- The removable back of a packaging machine's cabinet. Springs, vacuum pump and 230 V switchgear stand behind it, so it may open only with a tool.
- Datum: middle of the lower edge. The cabinet is 535 mm high.
- To left and right, the side skins' edges stand 435 mm from the middle, flush with the cover's outer face.
- Two frame rails lie directly behind, with M5 threads at ±140 and ±405 mm, 46 and 511 mm up. The upper rail's top is 534 mm up, and a strip stands on it 20 mm in from the cover's outer face.
- The pump motor (750 W) and transformers warm the cabinet, which needs vents here.
- Staff wipe the machine daily with wet cloths; salt and meat juice are about.
- It comes off for service. 600 are needed each year.

Service starts with this cover, so it has to come off easily and go back the same way. Eight M5 screws go straight into the rails. Their holes are 6 mm, which gives 0.5 mm of play all round to line the cover up. At 869 mm wide it leaves a 0.5 mm gap to each side skin.

The sheet is 1 mm stainless steel 304, which needs no coating against salt. Its upper and lower edges are folded in by 10 mm. The folds stiffen the long edges, and the upper one lies on top of the rail, so the cover hangs there while the first screws go in. It ends 10 mm short of the strip on the rail.

For air there are 32 louvres in four fields. Each hood opens downward, so water from a cloth runs off past it.

Punching, louvring and two straight folds make the whole part, with no tool of its own.

The model, in build123d:

```python
"""Rear cover."""

from build123d import *

CABINET_W = 950
SKIN_Z = 115
SKIN_H = 535
SKIN = 1
SKIN_RETURN = 40
SKIN_LIP = 10
SEAM = 0.5
LOUVRES = dict(size=(80, 12, 5), pitch=22, rows=8)
REAR_LOUVRES = [(x, SKIN_H / 2) for x in (-320, -200, 200, 320)]
COVER_W = CABINET_W - 2 * (SKIN_RETURN + SEAM)
CASTOR_H = 130
PAD = (110, 100, 8)
FRAME_Z0, FRAME_Z1 = CASTOR_H + PAD[2], SKIN_Z + SKIN_H - SKIN
RAIL_GAUGE = 23  # line of the holes in a rail's upright leg
STUD_ZS = (FRAME_Z0 + RAIL_GAUGE, FRAME_Z1 - RAIL_GAUGE)
COVER_SCREW_XS, COVER_HOLE_D = (-405, -140, 140, 405), 6
RIGHT = (1, 0, 0)
LEFT = (-1, 0, 0)
REAR = (0, 1, 0)
UP = (0, 0, 1)
ON_BASE = (Align.CENTER, Align.CENTER, Align.MIN)
CUT = Mode.SUBTRACT


def at(origin, up=UP, right=None):
    """A place whose z points along up and whose x points along right."""
    return Location(Plane(origin, x_dir=right or (REAR if tuple(up) in (RIGHT, LEFT) else RIGHT), z_dir=up))


def boss(diameter, length, starts=((0, 0, 0),), way=UP, mode=Mode.ADD):
    """Cylinders from each start along way."""
    with Locations(*(at(start, way) for start in starts)):
        Cylinder(diameter / 2, length, align=ON_BASE, mode=mode)


def drill(diameter, depth, starts=((0, 0, 0),), way=UP):
    boss(diameter, depth, starts, way, CUT)


def profile(points, plane=Plane.XY):
    """A closed outline; a third number rounds that corner."""
    with BuildSketch(plane) as outline:
        flat = [p[:2] for p in points]
        clockwise = sum((b[0] - a[0]) * (b[1] + a[1]) for a, b in zip(flat, flat[1:] + flat[:1])) > 0
        Polygon(*(flat[::-1] if clockwise else flat), align=None)
        for x, y, radius in (p for p in points if len(p) == 3):
            fillet(outline.vertices().sort_by_distance((x, y, 0))[0], radius)
    return outline.sketch


def beside(points, distance):
    """The polyline that runs at a distance to the left of points."""
    points = [Vector(p) for p in points]
    normals = [(b - a).normalized().rotate(Axis.Z, 90) for a, b in zip(points, points[1:])]
    return [tuple(p + (a + b) * (distance / (1 + a.dot(b))))[:2] for p, a, b in zip(points, normals[:1] + normals, normals + normals[-1:])]


def folded(points, thickness, radius, plane=Plane.XY):
    """The section of a sheet with one face through points, the outside of its first bend. A third number gives a bend its own inner radius."""
    line = [p[:2] for p in points]
    lefts = [(Vector(b) - a).cross(Vector(c) - b).Z > 0 for a, b, c in zip(line, line[1:], line[2:])]
    radii = [p[2] if len(p) == 3 else radius for p in points[1:-1]]

    def face(run, outside):
        return [run[0], *((*p, r + thickness * (left == outside)) for p, r, left in zip(run[1:-1], radii, lefts)), run[-1]]

    return profile(face(line, lefts[0]) + face(beside(line, thickness if lefts[0] else -thickness), not lefts[0])[::-1], plane)


def louvres(fields, size, pitch, rows):
    """Columns of hoods that open downward, about each (x, z)."""
    length, width, height = size
    with BuildPart(mode=Mode.PRIVATE) as hood:
        extrude(profile([(-length / 2, 0), (height - length / 2, -height), (length / 2 - height, -height), (length / 2, 0)]), width / 2, both=True)
        extrude(profile([(0, -width / 2), (-height, -width / 2), (0, width / 2)], Plane.YZ), length / 2, both=True, mode=Mode.INTERSECT)
    for y, mode in ((0, Mode.ADD), (SKIN, CUT)):
        with Locations(*((x, y, z + (k - (rows - 1) / 2) * pitch) for x, z in fields for k in range(rows))):
            add(hood.part, mode=mode)


with BuildPart() as part:
    extrude(folded([(SKIN_LIP, 0), (0, 0), (0, SKIN_H), (SKIN_LIP, SKIN_H)], SKIN, SKIN, Plane.YZ), COVER_W / 2, both=True)
    louvres(REAR_LOUVRES, **LOUVRES)
    drill(COVER_HOLE_D, SKIN, [(x, 0, z - SKIN_Z) for x in COVER_SCREW_XS for z in STUD_ZS], REAR)

result = part.part
```
